The body of a fan-less 1.3 kW servomotor. It holds the stator core, joins the two end shields and sheds the heat. Distances run rearward from its front end face.

- Stator core: 122.15 to 122.26 mm across, from 24.2 to 111.2 mm; passes on 23.3 N m, up to 100 °C
- Front shield: 120 mm spigot, 6 mm long. Rear shield: 122.5 mm spigot, 5 mm long, its joint at 126 mm
- Both shields: four M6 screws on a 132 mm circle, at 30° from horizontal and every 90°, counted anticlockwise from the right as seen from the rear, reaching 15 mm in
- The front shield is 130 mm square. On its diagonals, 13 mm screw heads pass along the body on a 145 mm circle
- On top: a cable block 42 x 50 mm, from 72.5 to 122.5 mm, its four M3 screws on a 29.4 mm square centred at 93.5 mm and an M4 earth screw 14 mm to the left of that centre, seen from the rear; five leads come out just behind the core
- Also on top: a label, 27 x 39 mm
- Coolant splash outside
- 12,000 a year

The section can stay constant over the whole length, so I extrude it in 6063-T6 and cut it a little over its final 126 mm. Four flat lobes, 130 mm across, carry the screws and the block. Between them a 127 mm barrel leaves room for the screw heads. Side grooves add cooling surface. The M6 core holes come with the extrusion, and 6 mm voids even the walls in the corners without screws.

The extruded 119 mm bore is opened to 122 mm from the rear and stops at 24.2 mm, which gives the core a shoulder. With ±0.02 mm on the bore, the core is 0.13 to 0.28 mm oversize. Heating by 140 K opens the bore 0.39 mm for assembly. The housing outgrows steel by 0.0014 mm a kelvin, so 100 °C leaves at least 0.018 mm of fit.

That fit swells the ends, so both registers and end faces are turned with the core in. A 22 x 8 mm slot lets the leads out. The block's seat is milled 0.3 mm deep and stays free of paint, for the earth.

The model, in CadQuery:

```python
"""Housing. Z runs rearward from its front end face, and Y up. Sizes that end in _AT count from the motor's mounting face, 12 mm further forward."""

import math
import cadquery as cq

STOCK = 0.5  # left in the extruded bore, for turning the front register
PITCH = {2: 0.4, 2.5: 0.45, 3: 0.5, 4: 0.7, 5: 0.8, 6: 1}
FRAME = 130
FLANGE_T = 12
HALF = FRAME / 2
LOBE_W = 78
TIE_PCD, TIE_ANGLE, TIE_M = 132, 30, 6
TIE_THREAD = 17
FRONT_SPIGOT_D = 120
FRONT_SPIGOT_L = 6
HOUSING_END_AT = 138
HOUSING_L = HOUSING_END_AT - FLANGE_T
BARREL_D, EDGE_R = 127, 1
CORNER_RIBS, CORNER_RIB_STEP, CORNER_RIB_D = 6, 2.1, 1.3
TOP_GROOVES, TOP_GROOVE_W, TOP_GROOVE_DEPTH = (30.5, 33.5, 36.5), 1.6, 1.6
SIDE_GROOVES = ((2.5, 2.6, 1.6), (7.5, 2.6, 1.9), (12.5, 2.6, 2.6), (17.5, 2.6, 3), (22.5, 2.6, 3), (28, 3.6, 3), (34.5, 4, 3))  # height, width, depth
VOID_D = 6  # evens the walls in the corners that have no screw
LEAD_SLOT_W, LEAD_SLOT_L, LEAD_SLOT_AT = 22, 8, 127.6
LABEL_W = 27
LABEL_L = 39
LABEL_AT = 47.5
SEAT_DEPTH, SEAT_CORNER_R, LABEL_MARGIN, BLOCK_MARGIN = 0.3, 3, 2, 1  # shallow milled seats for the label and the power block
STATOR_D = 122
CORE_AT = 36.2
REAR_SPIGOT_L = 5
REAR_SPIGOT_D = 122.5  # over the core's seat, so that the housing's register has stock left when the core is in
POWER_SOCKET_AT = 105.5
BLOCK_W = 42
BLOCK_REAR = 29
SOCKET_HOLES = 29.4
SOCKET_M = 3
BLOCK_EARTH_X = -14
BLOCK_EARTH_M = 4


def polar(r, angle):
    return r * math.cos(math.radians(angle)), r * math.sin(math.radians(angle))


def circle_of(pcd, count, start):
    return [polar(pcd / 2, start + 360 * k / count) for k in range(count)]


def tap_drill(m):
    return round(m - PITCH[m], 2)


TIE_HOLES, VOID_HOLES = circle_of(TIE_PCD, 4, TIE_ANGLE), circle_of(TIE_PCD, 4, -TIE_ANGLE)


def section(points):
    """A half section through (radius, z), to be revolved."""
    return cq.Workplane("XZ").polyline(points).close()


def top_plane(z, height=HALF):
    """On top of the motor, over the axis: its z points up and its y to the front."""
    return cq.Workplane(cq.Plane(origin=(0, height, z), xDir=(1, 0, 0), normal=(0, 1, 0)))


def register(d, face, way, depth, bore):
    """The housing's seat for a spigot, from its lead-in to the bore behind it; way is +1 if it runs to +Z."""
    return [(d / 2 + 0.4, face), (d / 2, face + way), (d / 2, face + way * depth), (bore / 2, face + way * (depth + (d - bore) / 2))]


EXTRUDED_BORE = FRONT_SPIGOT_D - 2 * STOCK
FRONT_REGISTER, REAR_REGISTER = register(FRONT_SPIGOT_D, 0, 1, FRONT_SPIGOT_L, EXTRUDED_BORE), register(REAR_SPIGOT_D, HOUSING_L, -1, REAR_SPIGOT_L, STATOR_D)
CORE_SHOULDER = CORE_AT - FLANGE_T


def housing_profile():
    ribs = [
        polar(BARREL_D / 2, 45 + 90 * corner + CORNER_RIB_STEP * (k - (CORNER_RIBS - 1) / 2))
        for corner in range(4)
        for k in range(CORNER_RIBS)
    ]
    profile = (
        cq.Workplane("XY").rect(FRAME, LOBE_W).extrude(HOUSING_L).edges("|Z").fillet(EDGE_R)
        .union(cq.Workplane("XY").rect(LOBE_W, FRAME).extrude(HOUSING_L).edges("|Z").fillet(EDGE_R))
        .union(cq.Workplane("XY").circle(BARREL_D / 2).extrude(HOUSING_L))
        .union(cq.Workplane("XY").pushPoints(ribs).circle(CORNER_RIB_D / 2).extrude(HOUSING_L))
    )
    for x in TOP_GROOVES:
        profile = profile.cut(
            cq.Workplane("XY").rarray(2 * x, FRAME, 2, 2).slot2D(2 * TOP_GROOVE_DEPTH, TOP_GROOVE_W, 90).extrude(HOUSING_L)
        )
    for height, width, depth in SIDE_GROOVES:
        profile = profile.cut(
            cq.Workplane("XY").rarray(FRAME, 2 * height, 2, 2).rect(2 * depth, width).extrude(HOUSING_L).edges("|Z").fillet(EDGE_R)
        )
    return (
        profile
        .cut(cq.Workplane("XY").circle(EXTRUDED_BORE / 2).extrude(HOUSING_L))
        .cut(cq.Workplane("XY").pushPoints(TIE_HOLES).circle(tap_drill(TIE_M) / 2).extrude(HOUSING_L))
        .cut(cq.Workplane("XY").pushPoints(VOID_HOLES).circle(VOID_D / 2).extrude(HOUSING_L))
    )


BLOCK_L, BLOCK_SHIFT = BLOCK_W / 2 + BLOCK_REAR, (BLOCK_W / 2 - BLOCK_REAR) / 2
TOP_SEATS = [(LABEL_AT, LABEL_W + 2 * LABEL_MARGIN, LABEL_L + 2 * LABEL_MARGIN), (POWER_SOCKET_AT - BLOCK_SHIFT, BLOCK_W + 2 * BLOCK_MARGIN, BLOCK_L + 2 * BLOCK_MARGIN)]

housing = housing_profile()
for place, width, length in TOP_SEATS:
    housing = housing.cut(
        top_plane(place - FLANGE_T).rect(width, length).extrude(-SEAT_DEPTH).edges("|Y").fillet(SEAT_CORNER_R)
    )

rear_bore = section([(0, HOUSING_L), *REAR_REGISTER, (STATOR_D / 2, CORE_SHOULDER), (0, CORE_SHOULDER)])
front_bore = section([(0, 0), *FRONT_REGISTER, (0, FRONT_REGISTER[-1][1])])
for bore in (rear_bore, front_bore):
    housing = housing.cut(bore.revolve(360, (0, 0, 0), (0, 1, 0)))

for z in (0, HOUSING_L - TIE_THREAD):
    housing = housing.cut(
        cq.Workplane("XY", origin=(0, 0, z)).pushPoints(TIE_HOLES).circle(TIE_M / 2).extrude(TIE_THREAD)
    )

socket = top_plane(POWER_SOCKET_AT - FLANGE_T)
housing = (
    housing
    .cut(top_plane(LEAD_SLOT_AT - FLANGE_T).slot2D(LEAD_SLOT_W, LEAD_SLOT_L).extrude(-10))
    .cut(socket.rarray(SOCKET_HOLES, SOCKET_HOLES, 2, 2).circle(SOCKET_M / 2).extrude(-10))
    .cut(top_plane(POWER_SOCKET_AT - FLANGE_T).center(BLOCK_EARTH_X, 0).circle(BLOCK_EARTH_M / 2).extrude(-10))
)

result = housing
```
